When a pocket of the feed rotor comes round empty, the stack of balls above it must not drop back. Please design the one-way catch. It works through the back of a vertical track in which 40 to 40.6 mm balls rise one after another, up to 90 a minute.

With the balls' centre line at y = 0, the track's back surface is at y = 22 and its wall is 2.2 thick. A window 6.4 wide runs through that wall from z = 64 to z = 94.5. Behind the wall, at z = 55, stands a boss with its seat at y = 27.3 and a 1.7 mm pilot hole; a screw there must not reach the balls. The catch carries about nine balls, 0.25 N, and must let each rising ball past with only a newton or two. We need 10,000 a year.

A single strip of stainless spring steel, 0.3 thick and 5 wide, does this with no pivot. It is stamped and bent, with one hole for the screw.

The shape is lopsided on purpose. From the boss a 31 mm arm slopes into the track at 25°, so a rising ball slides up it easily. Behind the crest a 9 mm limb turns back at 70°. The stack's lowest ball sits on the round of the crest, where the steel slopes at 36 to 45°, the least when the ball lies farthest forward, and pushes it back with up to 0.35 N. The foot's preset, about 0.5 N at the crest, holds it. The crest stands 8 into the track, 6 past the back of a centred ball. A short foot rests on the back of the wall, and the strip is formed 6° further than it sits, so the foot stays pressed there.

Lifting the crest 6 mm on an arm of about 32 adds 1.2 N. Together with the preset it bends the steel to roughly 800 MPa, which needs the hard-rolled temper. Fatigue life is to be tested.

CAD program (OpenSCAD, mm):

```openscad
// Check leaf.

$fn = 96;

SMALL_CLEAR = 2.5;

LEAF_T = 0.3;
LEAF_W = 5;

BEND_STEPS = 24;
eps = 0.01;

// The leaf as it sits. Its crest stands 8 into the track, and each ball lifts it in passing.
// The first bend is formed to 31 degrees, 6 more than drawn here, so that its foot presses on the back of the track's wall.
// The origin is the middle of the screw hole, on the boss's seat (y = 27.3, z = 55 in the brief);
// x runs up the track and z away from the balls.
LEAF_START = -3.6;
LEAF_BEND = 5;

// Each bend's angle and inside radius, and the length of the panel after it.
check_sheet = [
    [-25, 1.2, 31],
    [95, 1.2, 9],
    [-70, 1.2, 3],
];

function normal(heading) = [-sin(heading), cos(heading)];

// Points along the underside of the sheet, each with its heading.
function stations(thickness, bends, p, heading = 0, i = 0) =
    i == len(bends) ? [[p, heading]] :
    let (
        angle = bends[i][0],
        radius = bends[i][1],
        length = bends[i][2],
        hinge = angle > 0 ? thickness + radius : -radius,
        arc = [for (k = [0 : BEND_STEPS])
            let (h = heading + angle * k / BEND_STEPS)
            [p + hinge * (normal(heading) - normal(h)), h]],
        end = heading + angle,
        tip = arc[BEND_STEPS][0] + length * [cos(end), sin(end)]
    )
    concat(arc, stations(thickness, bends, tip, end, i + 1));

// The section of a folded sheet, in x and z.
module folded(thickness, start, first_bend, bends) {
    path = concat([[[start, 0], 0]], stations(thickness, bends, [first_bend, 0]));
    polygon(concat(
        [for (s = path) s[0]],
        [for (k = [len(path) - 1 : -1 : 0]) path[k][0] + thickness * normal(path[k][1])]
    ));
}

difference() {
    rotate([90, 0, 0])
        linear_extrude(height = LEAF_W, center = true)
            folded(LEAF_T, LEAF_START, LEAF_BEND, check_sheet);

    translate([0, 0, -eps])
        cylinder(d = SMALL_CLEAR, h = LEAF_T + 2 * eps);
}
```
